Yearly need: 6,000 rotor caps for a brushless motor, 31 mm across, that drives a quadcopter's propeller at 27,000 rpm. Heights count from the motor's mounting face.

The cap joins three things. The shaft, 5.012 mm at its seat, which ends at 19.2, has a flange at 14.5 that bears on the cap from below. A steel ring, 28 mm bore and 31 mm outside, ends at 15 and is to be pressed on. The propeller is clamped on top at 19.5 by a nut.

Inside the ring, 14 magnets, each 21° wide, stand from 6.5 to 13.5 and must be evenly spaced while their glue sets. The fixed coils reach up to 15, between 7.5 and 11.5 mm from the axis; the stator itself is 25 mm across and ends at 13.5.

Torque is 0.14 N m, thrust 11.6 N. The coils need cooling air, and the ring must run true, as the air gap is 0.18 mm.

Running true is the main demand, so the shaft's bore and the ring's seat are turned, in aluminium 6061-T6 for low spinning mass. The openings are milled from the top.

The bore is 5 mm and grips the shaft over 4.4 mm of length, from the end of its chamfer at 14.8 to the end of the shaft's seat at 19.2. The ring is centred on a 28.03 mm spigot, a 0.03 mm press. The spigot's lower millimetre is cut into 14 fingers about 1 mm wide, which space the magnets with 0.1° of play a side.

The web starts at 16.5, 1.5 mm above the coils. Six forked spokes, 1.5 mm wide, leave windows between them for air. Each takes at most 0.14 / 6 N m, or 23.3 N mm. At the hub, where the web is 3 mm high, that gives 23.3 / (3 × 1.5² / 6) = 20.7 MPa.

The hub is raised 1 mm above the rim, so the propeller rests on the middle only.

The part in CadQuery (millimetres):

```python
"""Motor bell."""

from math import asin, atan2, cos, degrees, hypot, radians, sin, tan
import cadquery as cq

MOTOR_D = 31
MOTOR_H = 19.5
STATOR_D = 25
STATOR_L = 7
STATOR_Z = 6.5
STATOR_TOP = STATOR_Z + STATOR_L
POLES = 14
MAGNET_ARC = 21
COMB_Z, COMB_PLAY, RING_PRESS = STATOR_TOP - 1, 0.1, 0.03               # the bell's comb spaces the magnets, with so many degrees of play a side
RING_Z, RING_L, RING_BORE = 5, 10, 28                                   # a wall of 1.5 returns the magnets' flux below the steel's knee
RING_TOP = RING_Z + RING_L
RIM_TOP, RIM_BORE, WEB_Z = 18.5, 27.3, 16.5
SPIGOT_BORE, WINDOW_Z = 26.4, WEB_Z - 0.3                               # the windows end on a ledge over the spigot
BOSS_D, CROWN_D, BELL_HUB_D, BELL_HUB_Z = 10, 19, 8, 14.5
SPOKES, SPOKE_W, FORK_R, FORK_ANGLE, WINDOW_R = 6, 1.5, 7.6, 32, 0.8
SHAFT_D = 5
CHAMFER = 0.3


def turned(profile):
    """A solid of revolution about z through (radius, z) corners."""
    return cq.Workplane("XZ").polyline(profile).close().revolve(360, (0, 0, 0), (0, 1, 0))


def polar(radius, angle):
    return radius * cos(radians(angle)), radius * sin(radians(angle))


def bell_windows():
    """The openings between and inside the forked spokes, one of each."""
    rim, boss, half, fork = RIM_BORE / 2, BOSS_D / 2 - 0.5, SPOKE_W / 2, radians(FORK_ANGLE)
    height, pitch = MOTOR_H - WINDOW_Z, 360 / SPOKES
    outside, crotch = FORK_R - half / sin(fork), FORK_R + half / sin(fork)      # where the sides of a prong cross the spoke's axis
    bend = (outside + half / tan(fork), half)
    bend_r, bend_angle = hypot(*bend), degrees(atan2(bend[1], bend[0]))
    boss_angle = degrees(asin(half / boss))
    outer_angle = FORK_ANGLE - degrees(asin(outside * sin(fork) / rim))
    inner_angle = FORK_ANGLE - degrees(asin(crotch * sin(fork) / rim))

    between = (
        cq.Workplane("XY", origin=(0, 0, WINDOW_Z))
        .moveTo(*polar(boss, boss_angle))
        .lineTo(*polar(bend_r, bend_angle))
        .lineTo(*polar(rim, outer_angle))
        .threePointArc(polar(rim, pitch / 2), polar(rim, pitch - outer_angle))
        .lineTo(*polar(bend_r, pitch - bend_angle))
        .lineTo(*polar(boss, pitch - boss_angle))
        .threePointArc(polar(boss, pitch / 2), polar(boss, boss_angle))
        .close()
        .extrude(height)
        .edges("|Z")
        .filter(lambda e: not BOSS_D / 2 < hypot(e.Center().x, e.Center().y) < FORK_R + 1)
        .fillet(WINDOW_R)
    )
    inside = (
        cq.Workplane("XY", origin=(0, 0, WINDOW_Z))
        .moveTo(crotch, 0)
        .lineTo(*polar(rim, -inner_angle))
        .threePointArc((rim, 0), polar(rim, inner_angle))
        .close()
        .extrude(height)
        .edges("|Z")
        .fillet(WINDOW_R)
    )
    return between.union(inside)


def sector_of_ring(inner, outer, height, arc):
    return (
        cq.Workplane("XZ")
        .moveTo(inner, 0)
        .rect(outer - inner, height, centered=False)
        .revolve(arc, (0, 0, 0), (0, 1, 0))
        .rotate((0, 0, 0), (0, 0, 1), -arc / 2)
    )


r, c, spigot = MOTOR_D / 2, CHAMFER, (RING_BORE + RING_PRESS) / 2
bell = turned([(SHAFT_D / 2, BELL_HUB_Z + c), (SHAFT_D / 2 + c, BELL_HUB_Z), (BELL_HUB_D / 2, BELL_HUB_Z), (BELL_HUB_D / 2, WEB_Z), (SPIGOT_BORE / 2, WEB_Z),
               (SPIGOT_BORE / 2, COMB_Z), (spigot - c, COMB_Z), (spigot, COMB_Z + c), (spigot, RING_TOP), (r, RING_TOP), (r, RIM_TOP - c), (r - c, RIM_TOP),
               (CROWN_D / 2, RIM_TOP), (BOSS_D / 2, MOTOR_H), (SHAFT_D / 2, MOTOR_H)])

windows = bell_windows()
for k in range(SPOKES):
    bell = bell.cut(windows.rotate((0, 0, 0), (0, 0, 1), k * 360 / SPOKES))

magnet = sector_of_ring(STATOR_D / 2, r, STATOR_TOP, MAGNET_ARC + 2 * COMB_PLAY)
for k in range(POLES):
    bell = bell.cut(magnet.rotate((0, 0, 0), (0, 0, 1), k * 360 / POLES))

result = bell
```
